Between a micro servo's motor and its next gear stands a small double gear on a fixed steel pin. Heights are in millimetres above the deck that carries the pin.
- Pin: 0.6 diameter, 2.35 high.
- Driver, 3.03 away: 9 teeth, module 0.15, 20 degrees, shift +0.35, from 0.4 to 1.6.
- Driven wheel, 4.08 away: 45 teeth, module 0.15, 20 degrees, shift -0.35, radius 3.5, from 0.1 to 0.7.
- A socket round the pin comes down to 1.55. A further wheel sweeps past above 1.8.
- The driver gives 0.35 mN m stalled and turns at 46,000 rpm.
- It runs in humid air with a trace of grease.
- 500,000 a year.

The driven wheel lies just above the deck, while the driver reaches higher. So this gear stands pinion down, with its own wheel in the layer above, from 0.85 to 1.45. That clears the driven wheel by 0.15 and leaves 0.1 of end play under the socket.

The centre distances set the teeth: 31 on the wheel and 9 on the pinion, each 0.03 short of the given distance for backlash. The wheel's roots are full round, and the pinion is shifted outward for thicker ones.

At stall the pinion passes on 0.35 × 3.44 × 0.9 = 1.1 mN m, or 1.6 N at its teeth. I estimate 45 MPa at the roots. Moist PA6 yields at 45 to 50, so this needs a test.

It is injection moulded with a ring gate round the 0.62 bore. The lead-in is at the pinion's end, which goes onto the pin first.

The part in CadQuery (millimetres):

```python
"""First gear, drawn upside down: z = 0 is the wheel's upper face, 1.45 above the deck, and the pinion's end at z = 1.45 stands on the deck.
The layers' heights are the case's own, with the deck at upper_seam."""

from math import acos, cos, hypot, pi, radians, sin, sqrt, tan
import cadquery as cq

upper_seam = 13.0
edge_break = 0.1
gap = 0.15
end_play = 0.1


class Stage:
    def __init__(self, module, angle, pinion, pinion_shift, pinion_stock, wheel, wheel_shift, wheel_stock, face):
        self.module, self.angle, self.face = module, angle, face
        self.pinion, self.pinion_shift, self.pinion_stock = pinion, pinion_shift, pinion_stock
        self.wheel, self.wheel_shift, self.wheel_stock = wheel, wheel_shift, wheel_stock


stages = [Stage(0.15, 20, 9, 0.35, 0, 31, -0.35, -0.02, 0.6),
          Stage(0.15, 20, 9, 0.35, 0, 45, -0.35, -0.02, 0.6),
          Stage(0.2, 20, 9, 0.5, 0.04, 33, -0.05, -0.04, 0.8),
          Stage(0.3, 22.5, 8, 0.45, 0.04, 20, -0.15, -0.04, 1.4),
          Stage(0.3, 22.5, 8, 0.35, 0.02, 20, -0.05, -0.02, 2.4)]
pinion_addendum, wheel_addendum = 1.0, 1.15  # in modules: long wheel teeth keep the contact
bore_play = 0.02
root_play = 0.015
layers = [upper_seam + end_play]
for s in stages[1:-1]:
    layers.append(layers[-1] + s.face + gap)
wheel_z = [layers[1], *layers]
wheel_top = [z + s.face for z, s in zip(wheel_z, stages)]
short_pin_d = 0.6


def polar(r, angle):
    return r * cos(angle), r * sin(angle)


def gear_outline(module, pressure_angle, teeth, shift, stock, addendum, mate_addendum, full_round=False):
    """Involute spur teeth, one of them on +X; the flanks run radially below the base circle, into round roots.
    The wheels' roots are full round: one arc, tangent to both flanks."""
    alpha = radians(pressure_angle)
    pitch_r = module * teeth / 2
    base_r, tip_r, root_r = pitch_r * cos(alpha), pitch_r + module * (addendum + shift), pitch_r - module * (mate_addendum - shift) - root_play

    def half_angle(r):
        roll = acos(base_r / r)
        return (pi / 2 + 2 * shift * tan(alpha) + stock / module) / teeth + tan(alpha) - alpha - tan(roll) + roll

    fillet_r = root_r + 0.3 * module
    if full_round:
        # The arc's radius is half the gap's width at its centre
        round_r = module
        for _ in range(12):
            round_r = base_r * (pi / teeth - half_angle(root_r + round_r))
        fillet_r = hypot(base_r, sqrt((root_r + round_r) ** 2 - base_r**2) - round_r)
    foot_r = max(base_r, fillet_r)
    middle_r = 0.6 * foot_r + 0.4 * tip_r
    step, foot = 2 * pi / teeth, half_angle(foot_r)

    gear = cq.Workplane("XY").moveTo(*polar(fillet_r, -foot))
    for k in range(teeth):
        middle = k * step
        if fillet_r < base_r:
            gear = gear.lineTo(*polar(base_r, middle - foot))
        gear = (
            gear.threePointArc(polar(middle_r, middle - half_angle(middle_r)), polar(tip_r, middle - half_angle(tip_r)))
            .threePointArc(polar(tip_r, middle), polar(tip_r, middle + half_angle(tip_r)))
            .threePointArc(polar(middle_r, middle + half_angle(middle_r)), polar(foot_r, middle + foot))
        )
        if fillet_r < base_r:
            gear = gear.lineTo(*polar(fillet_r, middle + foot))
        gear = gear.threePointArc(polar(root_r, middle + step / 2), polar(fillet_r, middle + step - foot))
    return gear.close()


def pinion_outline(stage):
    return gear_outline(stage.module, stage.angle, stage.pinion, stage.pinion_shift, stage.pinion_stock, pinion_addendum, wheel_addendum)


def wheel_outline(stage):
    return gear_outline(stage.module, stage.angle, stage.wheel, stage.wheel_shift, stage.wheel_stock, wheel_addendum, pinion_addendum, full_round=True)


n = 1
shaft_d = short_pin_d
height = wheel_top[0] - upper_seam

driven, driving = stages[n - 1], stages[n]
result = (
    wheel_outline(driven).extrude(driven.face)
    .union(pinion_outline(driving).extrude(height))
    .faces(">Z").workplane(origin=(0, 0, 0))
    .cskHole(shaft_d + bore_play, shaft_d + 2 * edge_break, 90)
)
```
